Between a moving ball nut and a fixed bearing block there is a gap that opens and closes with the stroke. Fingers must stay out of it at every position, yet the screw must be greased without taking anything off.

Measured from the end of the push rod that travels with the nut, and from its flat top:
- The block's near face is 43 mm away at mid-stroke. The rod moves up to 28 mm either way.
- The block is 48 mm wide, and its top lies 1.5 mm below the rod's top.
- The block is 18 mm thick. Behind it a coupling housing 38 mm wide runs on for 46 mm, its top 9 mm below the rod's top.
- The channel's walls, 56 mm over their outsides, end 21 mm below the rod's top.
- The rod is 48 mm wide and 12 thick, solid for its last 17 mm. M4 screw heads, 7 mm across, stand 10 mm from its end, 18 mm off centre.
- Nothing may rub. Twelve a year.

The gap is longest with the rod pushed away from the block: 43 + 28 = 71 mm. A hood that travels with the rod and reaches 77 mm still laps the block by 6 mm there, and slides over it at the other end. There the gap is 43 - 28 = 15 mm, so the hood runs 77 - 15 - 18 = 44 mm past the block's back, 9 mm above the coupling housing and 7 mm off it on each side.

It is 2 mm 5052-H32, laser-cut, with two skirts bent down. The hood's underside is level with the rod's top and so clears the block by 1.5 mm. The skirts stand 52 mm apart inside, 2 mm off the block on each side, and drop 19.5 mm, to 1.5 mm above the channel's walls. Those gaps stop a finger but do not rub.

A tongue 24 mm wide lies on the rod's solid end, 2.5 mm clear of the M4 heads, and is held by two M3 screws. A 4 mm hole above the ball screw, 30 mm from the rod's end, admits a grease nozzle and no finger.

The part in CadQuery (millimetres):

```python
"""Nut cover. Its tongue lies on the rod. Its hood spans the gap between nut and bearing block at any stroke, with skirts down to the body's walls."""

import cadquery as cq

SIDES = (-1, 1)
CLEARANCE = {3: 3.4, 4: 4.5, 5: 5.5, 6: 6.6, 8: 9}
STROKE = 50  # of each drive
LIMIT_MARGIN, OVERTRAVEL = 1, 2  # from the stroke's end to its limit switch, and from there to the buffer
FLANGE_T = 8
BODY_L = 208
BODY_W = 56
BODY_H = 38
AXIS_H = 31
END_T = 14
BLOCK_T = 18
BLOCK_X = BODY_L - BLOCK_T
GUIDE_X = (END_T + BLOCK_X) / 2
SADDLE_L = 98
SADDLE_TOP = 16
SADDLE_X = GUIDE_X + (SADDLE_L - FLANGE_T) / 2  # the nut's flange at mid-stroke
ROD_T = 12
ROD_SLOT = 24
ROD_END = 17
ROD_Z = AXIS_H + SADDLE_TOP
COVER_T, COVER_BEND, COVER_PLAY, COVER_LAP, COVER_CORNER = 2, 2, 1.5, 6, 3
COVER_W, COVER_TONGUE_W = BODY_W, ROD_SLOT
COVER_FROM, COVER_HOOD = 1 - ROD_END, 0.5  # where the tongue and the hood begin, from the rod's end
GREASE_HOLE, GREASE_AT = 4, (30, 0, 0)  # over the ball screw; too small for a finger
COVER_TO = BLOCK_X - SADDLE_X + STROKE / 2 + LIMIT_MARGIN + OVERTRAVEL + COVER_LAP
COVER_DROP = ROD_Z + ROD_T - BODY_H - COVER_PLAY
COVER_SCREWS = [(-ROD_END / 2, s * 6, 0) for s in SIDES]


outer, inner = COVER_W / 2, COVER_W / 2 - COVER_T
half = [(inner, 0), (inner, -COVER_DROP), (outer, -COVER_DROP), (outer, COVER_T)]

hood = (
    cq.Workplane("YZ")
    .workplane(offset=COVER_HOOD)
    .polyline(half + [(-y, z) for y, z in reversed(half)])
    .close()
    .extrude(COVER_TO - COVER_HOOD)
)
hood = hood.edges("|X").edges(">>Z[-2]").fillet(COVER_BEND)
hood = hood.edges("|X").edges(">Z").fillet(COVER_BEND + COVER_T)
hood = hood.edges("|Y").edges("<Z").fillet(COVER_CORNER)

tongue = cq.Workplane("XY", origin=(COVER_FROM, 0, 0)).box(
    COVER_HOOD - COVER_FROM, COVER_TONGUE_W, COVER_T, centered=(False, True, False)
)

cover = (
    hood.union(tongue)
    .edges("|Z")
    .filter(lambda e: abs(e.Center().y) < (COVER_TONGUE_W + 1) / 2)
    .fillet(COVER_CORNER)
)
cover = (
    cover.faces(">Z")
    .workplane(origin=(0, 0, 0))
    .pushPoints(COVER_SCREWS)
    .hole(CLEARANCE[3])
    .pushPoints([GREASE_AT])
    .hole(GREASE_HOLE)
)

result = cover
```
